A tie tube keeps the two skids of a cargo drone from spreading. At each end it meets a skid in a tee joint, split through the plane of both tubes into two identical halves. Design the half. Datum: where the two axes cross, x along the tie, z out of the split.

- Skid: 31.75 mm tube along y, not to be drilled.
- Tie: 25.4 mm tube with a 1.6 mm wall. It starts at x = 16.9 mm and has a 4.5 mm cross hole, parallel to z, at x = 42.
- The tie pulls with up to 260 N.
- The ground is 28 mm from the axes.
- Both tubes are stock, and their diameters scatter slightly.
- Grass, mud and rain. 400 halves a year.

Friction can hold the skid, but a pull of 260 N on a smooth tie wants a positive stop. A boss at x = 42 therefore takes an M4 bolt through both halves and the tie's own hole.

The half is sintered in PA12, which needs no mould at 400 a year and does not corrode against the tubes. The shells are 3.6 mm thick. They grip 84 mm of the skid and reach 52 mm along the tie.

The split face is set back 0.5 mm, so the joint has a 1 mm gap to take up the tubes' scatter. Ears 6 mm thick carry two more M4 screws in the corners between the tubes, where they draw on both. The boss ends 16.8 mm from the axis, which leaves 11.2 mm over the ground for the bolt's end and nut.

CAD program (build123d, mm):

```python
"""Tee half. Two of these clamp a skid between them; a cross bolt takes the tie's pull."""

from build123d import *

CLEAR = {3: 3.4, 4: 4.5, 5: 5.5, 6: 6.6, 8: 9}
LEG_D = 31.75
BRACE_D = 25.4
TEE_L, TEE_WALL, TEE_REACH, TEE_SCREW, TEE_EAR, TEE_GAP = 84, 3.6, 52, (26, 21), 6.5, 0.5
TEE_BOLT_X, TEE_BOSS = 42, 16.8


def outline(points, plane=Plane.XY, corner=0):
    """A closed polygon as a sketch, with round corners if asked."""
    if sum(a[0] * b[1] - a[1] * b[0] for a, b in zip(points, [*points[1:], points[0]])) < 0:
        points = points[::-1]
    with BuildSketch(plane) as drawn:
        Polygon(*points, align=None)
        if corner:
            fillet(drawn.vertices(), corner)
    return drawn.sketch


def drill(at, way, d, depth, mode=Mode.SUBTRACT):
    """A hole in the piece being built, from a point along a direction."""
    add(Solid.make_cylinder(d / 2, depth, Plane(at, z_dir=way)), mode=mode)


with BuildPart() as tee:
    drill((0, -TEE_L / 2, 0), (0, 1, 0), LEG_D + 2 * TEE_WALL, TEE_L, Mode.ADD)
    drill((0, 0, 0), (1, 0, 0), BRACE_D + 2 * TEE_WALL, TEE_REACH, Mode.ADD)
    extrude(outline([(0, -34), (31, -28), (46, -10), (46, 10), (31, 28), (0, 34)], corner=5), TEE_EAR)
    drill((TEE_BOLT_X, 0, 0), (0, 0, 1), 10, TEE_BOSS, Mode.ADD)
    split(bisect_by=Plane.XY.offset(TEE_GAP))
    drill((TEE_BOLT_X, 0, 0), (0, 0, 1), CLEAR[4], TEE_BOSS)
    drill((0, -TEE_L, 0), (0, 1, 0), LEG_D, 2 * TEE_L)
    drill((0, 0, 0), (1, 0, 0), BRACE_D, TEE_REACH)
    for s in (1, -1):
        drill((TEE_SCREW[0], s * TEE_SCREW[1], 0), (0, 0, 1), CLEAR[4], TEE_EAR)

result = tee.part
```
